Please design the piece that ties a press plunger's rod to its filter. It stays on the rod when the user unscrews the filter for washing, and passes a 100 N push down to the filter plate.

Zero is the plate's top face.
- Plate: 6.3 mm hole, flat to 5.4 mm radius, then a bead rising at about 29°.
- A 6 mm stud stands up through the hole to 8.3 mm. It must not be touched endwise.
- The rod comes from above. Its M4 thread runs from 3.5 to 14.3 mm. A 3.5 mm neck follows, then a cone of 15° a side that reaches the full 4.5 mm at 17 mm.
- Stay below 22 mm.

It is fitted once, with a spanner. Hot coffee, and daily washing with the filter off. We need 100,000 a year.

The piece must lock on the rod, clear the stud and stand on the plate, in that order from the top. Stainless 304 suits the coffee. At this volume a hexagon cup is cold formed, then drilled and tapped.

Its height of 17 mm puts the top face where the rod's cone reaches full size. The mouth has the same 15° cone, which wedges the nut so that it stays when the filter is unscrewed. The seat runs from 4.5 down to 4.1 mm: 100 N on π/4 × (4.5² − 4.1²) = 2.7 mm² is 37 MPa. A 4.1 mm relief below it clears the thread's run-out, so the cone seats first.

Then come 4.5 mm of M4 thread, just over one diameter. The lower 9 mm is bored to 6.5 mm and leaves 0.7 mm above the stud. The hexagon is 10 mm across flats, with chamfered ends that keep its corners off the bead.

The model, in CadQuery:

```python
"""Spacer nut."""

from math import radians, sqrt, tan
import cadquery as cq

THREAD = 4
RELIEF_D, RELIEF_L = 4.1, 3.5  # clears the run-out of a rolled thread, so that the rod seats on its cone
TAPER = 15  # of that cone, a side: the nut locks on it
NUT_AF, NUT_H, NUT_EDGE, NUT_THREAD = 10, 17, 0.5, 4.5
NUT_BORE, NUT_BORE_L = 6.5, NUT_H - RELIEF_L - NUT_THREAD  # clears the stud
ROD_D = 4.5


def nut_profile(bore):
    """In (radius, height), over the hexagon's corners: counterbore, chamfered ends, the cone's seat and the relief."""
    seat, corner, face = (ROD_D - RELIEF_D) / 2 / tan(radians(TAPER)), NUT_AF / sqrt(3) - 0.02, NUT_AF / 2 - 0.1
    return [(bore / 2, NUT_BORE_L), (NUT_BORE / 2, NUT_BORE_L), (NUT_BORE / 2, 0), (face, 0), (corner, NUT_EDGE), (corner, NUT_H - NUT_EDGE),
            (face, NUT_H), (ROD_D / 2, NUT_H), (RELIEF_D / 2, NUT_H - seat), (RELIEF_D / 2, NUT_H - RELIEF_L), (bore / 2, NUT_H - RELIEF_L)]


hexagon = cq.Workplane("XY").polygon(6, 2 * NUT_AF / sqrt(3)).extrude(NUT_H)
nut = (
    cq.Workplane("XZ")
    .polyline(nut_profile(THREAD))
    .close()
    .revolve(360, (0, 0, 0), (0, 1, 0))
    .intersect(hexagon)
)

result = nut
```
